A lifting screw's safety brake must be held against turning, above a belt pulley. The brake is 190 mm across, with an 80 x 3 mm spigot and three M8 threads on 170 mm in its lower face; it weighs 14 kg and holds 125 N m. The only support is a steel pillar, 90 x 80 mm, centred 165 mm from the screw's axis, whose top lies 10 mm above the pulley. It offers four M10 screws on 60 x 52 mm. The brake must be set concentric with the screw during assembly and then stay there. A guard leaves 236 mm of width. One is fitted to each of ten machines a year.

The brake's weight is small, so the part mainly passes a torque to one side. A flat S235 plate, 15 mm thick, is stiff enough and can be laser-cut, with stock left in the seat for boring.

Its outline follows the brake's 95 mm radius and tapers to the pillar's 80 mm width, ending flush with the pillar at 210 mm. The 80 mm seat has a lead-in for the spigot. Three 9 mm holes let the M8 screws enter from below; their 8 mm heads fit into the 10 mm above the pulley.

The pillar's four holes are 11 mm, which gives 0.5 mm each way for centring the brake on the screw. Two 8 mm dowel holes, 60 mm apart, are then reamed through plate and pillar together. Even without friction the dowels hold: 125 / 0.06 = 2.1 kN each, or 41 MPa.

The model, in build123d:

```python
"""Brake plate."""

import math
from build123d import *

CLEAR = {3: 3.4, 4: 4.5, 5: 5.5, 6: 6.6, 8: 9, 10: 11, 12: 13.5, 16: 17.5, 20: 22}
SEAT_LEAD_IN = 0.5


def grid(xs, ys):
    return [(x, y) for x in xs for y in ys]


def pair(half, middle=0):
    return (middle - half, middle + half)


def polar(radius, angle):
    return (radius * math.cos(math.radians(angle)), radius * math.sin(math.radians(angle)))


def ring(diameter, count, start=0):
    return [polar(diameter / 2, start + 360 * k / count) for k in range(count)]


def around(centres, pattern):
    return [(x + u, y + v) for x, y in centres for u, v in pattern]


BRAKE_D = 190
BRAKE_SPIGOT = (80, 3)
BRAKE_SCREWS = ring(170, 3)
BRAKE_PLATE_T = 15
PILLAR, PILLAR_X, PILLAR_SCREWS, PILLAR_DOWELS = (90, 80, 85), 165, grid(pair(30), pair(26)), grid(pair(30), (0,))


def holes(points, diameter, top=0, depth=None):
    """Holes along z in the part being built: right through, or down from the face at top."""
    if depth is None:
        with Locations(*[(x, y, top) for x, y in points]):
            Hole(diameter / 2)
    else:
        with Locations(*[(x, y, top - depth / 2) for x, y in points]):
            Cylinder(diameter / 2, depth, mode=Mode.SUBTRACT)


def seats(centres, diameter, mouth):
    """Machined bores through a plate, with a lead-in on the face at that height."""
    holes(centres, diameter)
    wide, narrow = diameter / 2 + SEAT_LEAD_IN, diameter / 2 - SEAT_LEAD_IN
    with Locations(*[(x, y, abs(mouth - SEAT_LEAD_IN)) for x, y in centres]):
        Cone(*((narrow, wide) if mouth else (wide, narrow)), 2 * SEAT_LEAD_IN, mode=Mode.SUBTRACT)


end, half = PILLAR_X + PILLAR[0] / 2, PILLAR[1] / 2
x, y = polar(BRAKE_D / 2, 70)
with BuildPart() as plate:
    with BuildSketch():
        with BuildLine():
            ThreePointArc((x, y), (-BRAKE_D / 2, 0), (x, -y))
            Polyline((x, -y), (end, -half), (end, half), (x, y))
        make_face()
    extrude(amount=BRAKE_PLATE_T, dir=(0, 0, 1))
    seats([(0, 0)], BRAKE_SPIGOT[0], BRAKE_PLATE_T)
    holes(BRAKE_SCREWS, CLEAR[8])
    holes(around([(PILLAR_X, 0)], PILLAR_SCREWS), CLEAR[10])
    holes(around([(PILLAR_X, 0)], PILLAR_DOWELS), 8)

result = plate.part
```
